Background: a robot's track is tightened by moving a sliding spring seat along the side frame. This part moves the seat and backs it up. The datum is the face of a fixed 6 mm steel plate with a 10.3 mm hole; distances run from there towards the seat.

Requirements:

- The seat has a through M12 thread, 12 mm long. Its near face must travel from 11 mm to 48 mm.
- Beyond the seat's thread lies a coil spring, 20 mm inside diameter, which must stay free.
- It is turned through side windows in the frame that reach from the plate to 10.5 mm. The clamp nuts beside it take a 13 mm spanner.
- When the drive pulls at its peak, the seat pushes back towards the plate with 3.5 kN.
- It must stay in the plate when the seat pulls the other way.
- Mud and water; 240 a year.

A screw that turns in place and draws the seat along needs a shoulder on one side of the plate and a catch on the other. The head is that shoulder: a hexagon 10 mm long that fits the window and leaves 1 mm when the seat is run fully in. I make it 13 mm across flats, so the spanner for the clamp nuts fits it too.

The peak push of 3.5 kN goes through the head into the plate. The thinnest loaded section is the 9.4 mm relief behind the thread, at about 50 MPa. Behind the plate a 10 mm pilot carries a groove for a retaining clip, which sees only the light pull when the seat is run in.

The M12 thread ends at 62 mm. With the seat at 48 mm its 12 mm of thread is still filled, and when the seat comes in the screw passes up the middle of the spring. I turn it from 13 mm hexagon bar in free-cutting steel, so the flats need no milling, and zinc plate it.

CAD program (CadQuery, mm):

```python
"""Jack screw."""

import math

import cadquery as cq

PLATE_T = 6
JACK_HEX = 10
JACK_THREAD = 52

JACK_AF, E_CLIP_AT = 13, -PLATE_T - 1.2
JACK_SCREW = [(0, -11), (4.5, -11), (5, -10.5), (5, E_CLIP_AT), (4, E_CLIP_AT), (4, E_CLIP_AT + 1.1), (5, E_CLIP_AT + 1.1), (5, 0), (8, 0), (8, JACK_HEX),
              (4.7, JACK_HEX), (4.7, JACK_HEX + 3), (6, JACK_HEX + 3), (6, JACK_HEX + JACK_THREAD - 1.2), (4.8, JACK_HEX + JACK_THREAD), (0, JACK_HEX + JACK_THREAD)]  # M12

hexagon = (
    cq.Workplane("XY")
    .polygon(6, JACK_AF / math.cos(math.radians(30)))
    .extrude(2 * JACK_THREAD, both=True)
)

screw = (
    cq.Workplane("XZ")
    .polyline(JACK_SCREW)
    .close()
    .revolve(360, (0, 0, 0), (0, 1, 0))
    .intersect(hexagon)
)

result = screw
```
